- One half of a gripper's body, 1,000 a year. Datum: centre of the body's rear on the parting plane; y toward the fingers, z into this half.
- Other half: M3 × 25 screws from outside at (±19, 9.3), (±24, 84.5), (0, 129.8); sealing cord in the other half.
- Finger pins, fixed in the other half: Ø4.98 to z 17.5 at (±24, 107.3) and (±10.5, 130.1); Ø3 to z 16 at (±17.25, 118.7). The finger links reach z 12.5, their Ø11 bush flanges z 13.5. Guards swing R17.3 round the outer pins.
- Motor Ø26, y 4.5 to 57.5, with wiring.
- Bearing block 31 × 29, y 60 to 88.7; pushes 1.3 kN toward +y, shared by both halves.
- Nut key 5.9 wide to z 15.5, sweeping y 93.2 to 126.2.
- Tilt discs at x ±30, y 22.5: Ø14 spigot 1.2 long, O-ring 11.5 × 1.5 on a Ø11.85 hub that passes through the disc to x ±24, M3 at z 9.5, y ±5.5 from the axis, Ø4 dowel at z 12.
- The rear must swing inside R28.7 about the disc axis.

The shell is a housing and a bearing frame at once, so I mill it from 6061-T6 plate, 21 mm deep, and anodise it.

The motor's room is 18 mm deep and leaves a 3 mm back. At the head the finger slot is only 12.8 mm deep, so 8.2 mm of metal remains for the pins' blind bores. Only the outer pair fits closely, at Ø5.00, and locates the two halves. The inner pins get Ø5.05 and the thin ones Ø3.1, so six pins never fight each other.

The block sits in a pocket 14.5 mm deep. Where the slot begins, a ledge 1.7 mm high and 31 mm wide stops it: 650 / 53 = 12 MPa. The nut's keyway is 6 mm wide, and its ends are the stops.

A 4 mm chamfer round the outer face brings the rear corners in to R28.2. The M3 heads are sunk in counterbores 3.5 mm deep.

CAD program (build123d, mm):

```python
"""Rear shell."""

import functools
import math
from build123d import *

PITCH = {2: 0.4, 2.5: 0.45, 3: 0.5, 4: 0.7, 5: 0.8, 6: 1.0}
CLEARANCE = {2: 2.4, 2.5: 2.9, 3: 3.4, 4: 4.5, 5: 5.3}
LEAD_IN, PRESS, SLIP = 0.3, 0.02, 0.02  # a pin's hole is reamed so much under or over its size
TOOL_R, SMALL_R = 3.2, 1.6  # inside corners of the milled rooms
TILT_Z = 51
SPIGOT_D = 14
SPIGOT_L = 1.2
GLAND_L = 2
HUB_WAY = 12.2
DISC_SCREWS, DISC_THREAD = [(a, b) for a in (-9.5, 9.5) for b in (-5.5, 5.5)], 4.6  # across the body, along it
DISC_DOWEL_R = 12
DISC_DOWEL_D = 4
DISC_DOWEL_SEAT = 4.1
REAR, BODY_L, BODY_T, WAIST_W, HEAD_W, BODY_CHAMFER = 28.5, 137.1, 42, 60, 84, 4
REAR_R, NECK_R, LOBE_R, LOBE_Y, NOSE_R, NOSE_X = 17, 30, 17, 103.5, 31, 10.3
TILT_Y = TILT_Z - REAR
SLOT_Z, SLOT_Y, APRON_ROOM = 12.8, 101.5, 17.8
FACE_HOLES, FACE_HOLE_D, FACE_HOLE_L = [(-10, 117.8), (10, 117.8)], 3, 4.5
WALL = 3.6
ROOM_END = 73
ROOM_Z = 18
HUB_WALL = 6.5
BOARD_Z = 15.4
SHELL_SCREWS = [(-19, 9.3), (19, 9.3), (-24, 84.5), (24, 84.5), (0, 129.8)]
SHELL_HEAD_Z = 17.5
BOARD_SCREWS = [(x, y) for x in (-19.6, 19.6) for y in (17.6, 52.3)]
OPEN = 71.1
BARE_SHUT = -3.1
LINK_W = 25
OUTER_ROOT, INNER_ROOT = (24, 107.3), (10.5, 130.1)
SHIELD_ROOT = tuple((a + b) / 2 for a, b in zip(OUTER_ROOT, INNER_ROOT))
PIN_D = 5
FLANGE_D = 11
FLANGE_T = 1
ROOT_PIN_L = 35
SHIELD_PIN_D = 3
SHIELD_PIN_L = 32
PIN_UNDER = 0.02
END_PLAY = 0.25  # of a link between the shells
PIVOT, BUSH_FACE = PIN_D - PIN_UNDER, (LINK_W + END_PLAY) / 2 + FLANGE_T
GEAR_FACE = 57.5
BLOCK_Y0 = 60
BEARING_Y = 76.5
BLOCK_W = 31
BLOCK_T = 29
BEARING_W = 6
SHIM_T = 0.2
BLOCK_Y1, BLOCK_SEAT = BEARING_Y + 2 * BEARING_W + SHIM_T, BLOCK_T / 2 + 0.03
LEVER_L = 12.5
LEVER_ANGLE = 208
NUT_EAR = 7.5
KEY_Y0 = -9.3
KEY_Y1 = 4.6
KEYWAY_W = 6
KEYWAY_Z = 15.8
ROD_LINK_L = 13


def polar(length, angle, start=(0, 0)):
    """The point that lies so far from start, at an angle from +y toward +x."""
    return start[0] + length * math.sin(math.radians(angle)), start[1] + length * math.cos(math.radians(angle))


def lever_pin(angle):
    return polar(LEVER_L, LEVER_ANGLE + angle, OUTER_ROOT)


def nut_height(angle):
    x, y = lever_pin(angle)
    return y + math.sqrt(ROD_LINK_L**2 - (x - NUT_EAR) ** 2)


def belt(*wheels):
    """The outline drawn taut, anticlockwise, round wheels (x, y, radius); a negative radius is a hollow."""
    spans = []
    for (x0, y0, r0), (x1, y1, r1) in zip(wheels, wheels[1:] + wheels[:1]):
        turn = math.atan2(y1 - y0, x1 - x0) - math.acos(max(-1, min(1, (r0 - r1) / math.hypot(x1 - x0, y1 - y0))))
        out = Vector(math.cos(turn), math.sin(turn))
        spans.append((Vector(x0, y0) + out * r0, Vector(x1, y1) + out * r1, Vector(-out.Y, out.X)))
    edges = []
    for (a, b, way), (c, _, _) in zip(spans, spans[1:] + spans[:1]):
        if (b - a).length > 1e-5:
            edges.append(Edge.make_line(a, b))
        if (c - b).length > 1e-5:
            edges.append(Edge.make_tangent_arc(b, way, c))
    return Face(Wire(edges))


def corners(builder, hollow=False):
    """The sharp corners of a sketch: those that stand out, or the hollow ones."""
    found = []
    for face in builder.faces():
        for vertex in face.vertices():
            at = Vector(vertex)
            ways = [e.tangent_at(t) * (1 - 2 * t) for e in face.edges() for t in (0, 1) if (e.position_at(t) - at).length < 1e-5]
            between = ways[0] + ways[1]
            if between.length > 0.02 and face.is_inside(at + between.normalized() * 0.05) != hollow:
                found.append(vertex)
    return found


def turned(*profile):
    """A solid of revolution about z from (diameter, height) corners."""
    return Solid.revolve(Face(Wire.make_polygon([(d / 2, 0, z) for d, z in profile])), 360, Axis.Z)


class Bore(BasePartObject):
    """A stepped hole down from the current locations: (diameter, depth) corners from its mouth to its end."""

    def __init__(self, *steps):
        super().__init__(turned((0, 0), *[(d, -z) for d, z in steps], *([(0, -steps[-1][1])] if steps[-1][0] else [])), mode=Mode.SUBTRACT)


def plain(d, depth):
    return (d, 0), (d, depth)


def seat(d, depth, through=False):
    """A reamed hole with its lead-in."""
    mouth = (d + 2 * LEAD_IN, 0), (d, LEAD_IN)
    return (*mouth, (d, depth - LEAD_IN), (d + 2 * LEAD_IN, depth)) if through else (*mouth, (d, depth))


def blind_seat(d, depth):
    """A reamed hole with room under the reamer."""
    return *seat(d, depth), (d - 0.2, depth), (d - 0.2, depth + 0.6)


def tapped(m, depth):
    """A blind thread, drilled 1.5 pitches deeper with a flat bottom."""
    return *plain(m, depth), (m - PITCH[m], depth), (m - PITCH[m], depth + 1.5 * PITCH[m] + 0.05)


def facing(origin, way):
    """The place on a face whose outward normal is way."""
    return Plane(origin, z_dir=way).location


def body_outline():
    x, lobe = WAIST_W / 2, HEAD_W / 2 - LOBE_R
    neck = LOBE_Y - math.sqrt((NECK_R + LOBE_R) ** 2 - (x + NECK_R - lobe) ** 2) - 0.05
    right = [(x - REAR_R, REAR_R, REAR_R), (x + NECK_R, neck, -NECK_R), (lobe, LOBE_Y, LOBE_R), (NOSE_X, BODY_L - NOSE_R, NOSE_R)]
    return belt(*right, *[(-a, b, r) for a, b, r in reversed(right)])


def motor_room(board_bosses):
    inside, end = WAIST_W / 2 - WALL, GEAR_FACE + 0.5
    with BuildSketch() as room:
        Polygon((0, WALL), (14.5, WALL), (14.5, 13.5), (WAIST_W / 2 - HUB_WALL, 13.5), (WAIST_W / 2 - HUB_WALL, 32), (inside, 37), (inside, ROOM_END),
                (BLOCK_W / 2 + 0.1, ROOM_END), (BLOCK_W / 2 + 0.1, end), (0, end), align=None)
        mirror(about=Plane.YZ)
        if board_bosses:
            for x, y0, y1 in ((14.5, 0, BOARD_SCREWS[0][1] + 3.5), (BLOCK_W / 2 + 0.1, BOARD_SCREWS[1][1] - 3.5, end)):
                with Locations((-x - 10, y0), (x + 10, y0)):
                    Rectangle(20, y1 - y0, align=(Align.CENTER, Align.MIN), mode=Mode.SUBTRACT)
        fillet(corners(room), TOOL_R)
    return room.sketch


def pin_seats(front):
    """For the outer, inner and shield pins. All are pressed into the front shell; the outer pair alone locates the rear one."""
    fits = (-PRESS,) * 3 if front else (SLIP, 0.07, 0.1)
    return [d + fit for d, fit in zip((PIVOT, PIVOT, SHIELD_PIN_D), fits)]


@functools.cache
def shell_blank(front):
    """What both shells share: outside, rooms, the nut's keyway, and the seats of the block, the pins and the discs."""
    block, (outer, inner, shield) = BLOCK_W / 2 + 0.1, pin_seats(front)
    with BuildPart() as shell:
        extrude(body_outline(), BODY_T / 2, dir=(0, 0, 1))
        chamfer(shell.edges().group_by(Axis.Z)[-1], BODY_CHAMFER)
        extrude(motor_room(False), BOARD_Z, dir=(0, 0, 1), mode=Mode.SUBTRACT)
        extrude(motor_room(front), ROOM_Z, dir=(0, 0, 1), mode=Mode.SUBTRACT)
        with BuildSketch():  # the finger slot, with a post at the nose
            with Locations((0, SLOT_Y)):
                Rectangle(2 * HEAD_W, BODY_L, align=(Align.CENTER, Align.MIN))
            with Locations(OUTER_ROOT, (-OUTER_ROOT[0], OUTER_ROOT[1])):
                Circle(APRON_ROOM)
            with Locations((0, OUTER_ROOT[1] - APRON_ROOM)):
                Rectangle(2 * OUTER_ROOT[0], APRON_ROOM, align=(Align.CENTER, Align.MIN))
            with Locations((0, BLOCK_Y1 - 2 * TOOL_R)):
                RectangleRounded(2 * (block + TOOL_R), 16, TOOL_R, align=(Align.CENTER, Align.MIN))
            with Locations((0, GEAR_FACE - 2)):
                Rectangle(2 * block, 30, align=(Align.CENTER, Align.MIN))
            with Locations((0, ROOM_END)):
                Rectangle(2 * (block + TOOL_R + 1), ROOM_END - GEAR_FACE - 0.5, align=(Align.CENTER, Align.MAX))
            with Locations((0, SHELL_SCREWS[-1][1] - 3.6)):
                RectangleRounded(7.2, 20, 3, align=(Align.CENTER, Align.MIN), mode=Mode.SUBTRACT)
        extrude(amount=SLOT_Z, mode=Mode.SUBTRACT)
        with BuildSketch():  # the bearing block is keyed in here
            with Locations((0, BLOCK_Y0 - 0.03)):
                Rectangle(2 * block, BLOCK_Y1 - BLOCK_Y0 + 0.06, align=(Align.CENTER, Align.MIN))
                Rectangle(2 * (block + TOOL_R + 1), ROOM_END - BLOCK_Y0 + 0.03, align=(Align.CENTER, Align.MIN))
            with Locations((0, BLOCK_Y1 + 0.03)):
                RectangleRounded(2 * (block + TOOL_R), 2 * TOOL_R + 0.03, TOOL_R, align=(Align.CENTER, Align.MAX))
        extrude(amount=BLOCK_SEAT, mode=Mode.SUBTRACT)
        with BuildSketch():  # takes the nut's side loads off the screw, and stops it at both ends
            low, high = nut_height(BARE_SHUT) + KEY_Y0, nut_height(OPEN) + KEY_Y1 + 0.2
            with Locations((0, low)):
                RectangleRounded(KEYWAY_W, high - low, SMALL_R, align=(Align.CENTER, Align.MIN))
        extrude(amount=KEYWAY_Z, mode=Mode.SUBTRACT)
        with Locations(*[facing((s * WAIST_W / 2, TILT_Y, 0), (s, 0, 0)) for s in (-1, 1)]):  # half of the seat for a disc's spigot and the O-ring behind it
            Bore(*seat(SPIGOT_D, SPIGOT_L + GLAND_L), (HUB_WAY, SPIGOT_L + GLAND_L), (HUB_WAY, HUB_WALL + 1))
        flange = BUSH_FACE - SLOT_Z
        for (x, y), bore in ((OUTER_ROOT, outer), (INNER_ROOT, inner)):
            with Locations(*[facing((s * x, y, SLOT_Z), (0, 0, -1)) for s in (-1, 1)]):
                Bore(*plain(FLANGE_D + 0.4, flange), *[(d, z + flange) for d, z in blind_seat(bore, ROOT_PIN_L / 2 + 0.1 - BUSH_FACE)])
        with Locations(*[facing((s * SHIELD_ROOT[0], SHIELD_ROOT[1], SLOT_Z), (0, 0, -1)) for s in (-1, 1)]):
            Bore(*blind_seat(shield, SHIELD_PIN_L / 2 + 0.1 - SLOT_Z))
        with Locations(*[(*p, BODY_T / 2) for p in FACE_HOLES]):
            Bore(*plain(FACE_HOLE_D, FACE_HOLE_L))
        with Locations(*[facing((s * WAIST_W / 2, TILT_Y + b, a), (s, 0, 0)) for s in (-1, 1) for a, b in DISC_SCREWS if a > 0]):
            Bore(*tapped(3, DISC_THREAD))
        with Locations(*[facing((s * WAIST_W / 2, TILT_Y, DISC_DOWEL_R), (s, 0, 0)) for s in (-1, 1)]):
            Bore(*blind_seat(DISC_DOWEL_D + SLIP, DISC_DOWEL_SEAT))
    return shell.part


with BuildPart() as shell:
    add(shell_blank(False))
    with Locations(*[(*p, BODY_T / 2) for p in SHELL_SCREWS]):
        Bore(*plain(6, BODY_T / 2 - SHELL_HEAD_Z), (CLEARANCE[3], BODY_T / 2 - SHELL_HEAD_Z), (CLEARANCE[3], BODY_T / 2))

result = shell.part
```
